Under the upper tail cover of an underwater vehicle there is room for buoyancy, and at least 16 N is wanted at 100 m depth. With x aft from the nose tip and z up from the hull axis, the cover is a quarter of an ellipsoid, widest at x = 863, 457 mm long, 130 mm in outside radius, 4 mm thick. It lifts straight up, filling included, over a modem 104 mm across at x = 986 and a thruster tube 104 mm across at x = 1125. The filling carries an antenna puck, 26 mm across, with its underside at z = 120 at x = 902; the puck's cable has a 14 mm plug. It also steadies the top fin's tab, 8 mm thick and 30 mm long at x = 1257, down to z = 42. Cables below reach z = 28, and the screws that clamp the dry bay's lid, at x = 880, reach z = 35. Two are needed a year.

Four things pierce this block or stand in it, so I check first whether enough lift is left. With its base at z = 42, 14 mm above the cables and 7 mm above the lid's screws, and its crown 0.15 mm inside the cover for adhesive, about 2.7 litres remain. Rigid closed-cell foam of 290 kg/m³, rated for 240 m, turns that into 2.7 x 0.71 = 1.9 kg, or 19 N.

It is milled from a block and sealed with epoxy paint. Both wells are 106 mm wide, 1 mm clear of modem and tube, and upright so that the cover lifts off; 33 mm of foam stands between them.

The antenna sits in a 26.3 mm recess with its floor at z = 120, over an 18 mm hole that passes the plug. The fin's tab drops into a slot 8.3 mm wide, right through, and is bonded there. The slot leaves only about 4 mm of foam at the tail end, so that tip needs care until it is bonded in.

The part in CadQuery (millimetres):

```python
"""Aft foam."""

import math
import cadquery as cq

R = 130
NOSE_X = 208  # the elliptic nose ends here
TAIL_X = 863  # the elliptic tail begins here
TAIL_L = 457
SKIN = 4
SEAM = 0.2
BOND = 0.15  # elastic adhesive
PLUG_PASS = 16
FIN_T = 8
FIN_TAB_X, FIN_TAB_L = 1257, 30  # the top fin's tab runs through the cover and the foam
AFT_TUNNEL_X = 1125
FOAM_Z, FOAM_EDGE, WELL_D = 42, 6, 106  # the lower edge is cut upright
ANTENNA_X = 902
ANTENNA_D = 26
ANTENNA_Z = 120
MODEM_X = 986


def polar(radius, angle):
    return radius * math.cos(math.radians(angle)), radius * math.sin(math.radians(angle))


def meridian(end, turn, inset=0.0):
    """(x, radius) on the nose (end -1) or tail (+1), inset from the skin; turn runs from 0 at the shoulder to 90 at the tip."""
    shoulder, length = (NOSE_X, NOSE_X) if end < 0 else (TAIL_X, TAIL_L)
    cos, sin = polar(1, turn)
    normal = math.hypot(R * sin, length * cos)
    return shoulder + end * sin * (length - inset * R / normal), cos * (R - inset * length / normal)


def hull_end(end, inset=0.0):
    """The solid nose or tail, inset from the skin, with its seam on top."""
    points = [meridian(end, 5 * k, inset) for k in range(19)]
    return (
        cq.Workplane("XZ")
        .spline(points, tangents=[(end, 0), (0, -1)])
        .lineTo(points[0][0], 0)
        .close()
        .revolve(360, (0, 0), (1, 0))
    )


FIN_SLOT_W = FIN_T + 0.3
FIN_SLOT = (FIN_TAB_X, FIN_TAB_L + FIN_SLOT_W + SEAM, FIN_SLOT_W)
FOAM_INSET = SKIN + BOND
AFT_WELLS = [(MODEM_X, WELL_D), (AFT_TUNNEL_X, WELL_D), (ANTENNA_X, PLUG_PASS + 2)]


def foam_plan(end):
    """The outline of a nose or tail block: arcs along the line where its crown stands FOAM_EDGE over its base."""
    height = FOAM_Z + FOAM_EDGE
    last = next(t / 10 for t in range(900) if meridian(end, t / 10, FOAM_INSET)[1] < height + 3)

    def point(turn, side):
        x, r = meridian(end, turn, FOAM_INSET)
        return x, side * math.sqrt(r**2 - height**2)

    turns = [last * share for share in (0, 0.35, 0.65, 0.87, 1)]
    tip = next(t / 10 for t in range(900) if meridian(end, t / 10, FOAM_INSET)[1] < height)
    spans = list(zip(turns, turns[1:]))

    plan = cq.Workplane("XY", origin=(0, 0, FOAM_Z)).moveTo(*point(0, -1))
    for a, b in spans:
        plan = plan.threePointArc(point((a + b) / 2, -1), point(b, -1))
    plan = plan.threePointArc((meridian(end, tip, FOAM_INSET)[0], 0), point(last, 1))
    for a, b in reversed(spans):
        plan = plan.threePointArc(point((a + b) / 2, 1), point(a, 1))
    return plan.close()


def foam_end(end, wells):
    hull = hull_end(end, FOAM_INSET).rotate((0, 0, 0), (1, 0, 0), 180)
    foam = foam_plan(end).extrude(R).intersect(hull)
    for x, d in wells:
        foam = foam.cut(cq.Workplane("XY").center(x, 0).circle(d / 2).extrude(R))
    return foam


antenna = (
    cq.Workplane("XY", origin=(ANTENNA_X, 0, ANTENNA_Z))
    .circle(ANTENNA_D / 2 + 0.15)
    .extrude(R)
)
fin_slot = cq.Workplane("XY").center(FIN_SLOT[0], 0).slot2D(*FIN_SLOT[1:]).extrude(R)

result = foam_end(1, AFT_WELLS).cut(antenna).cut(fin_slot)
```
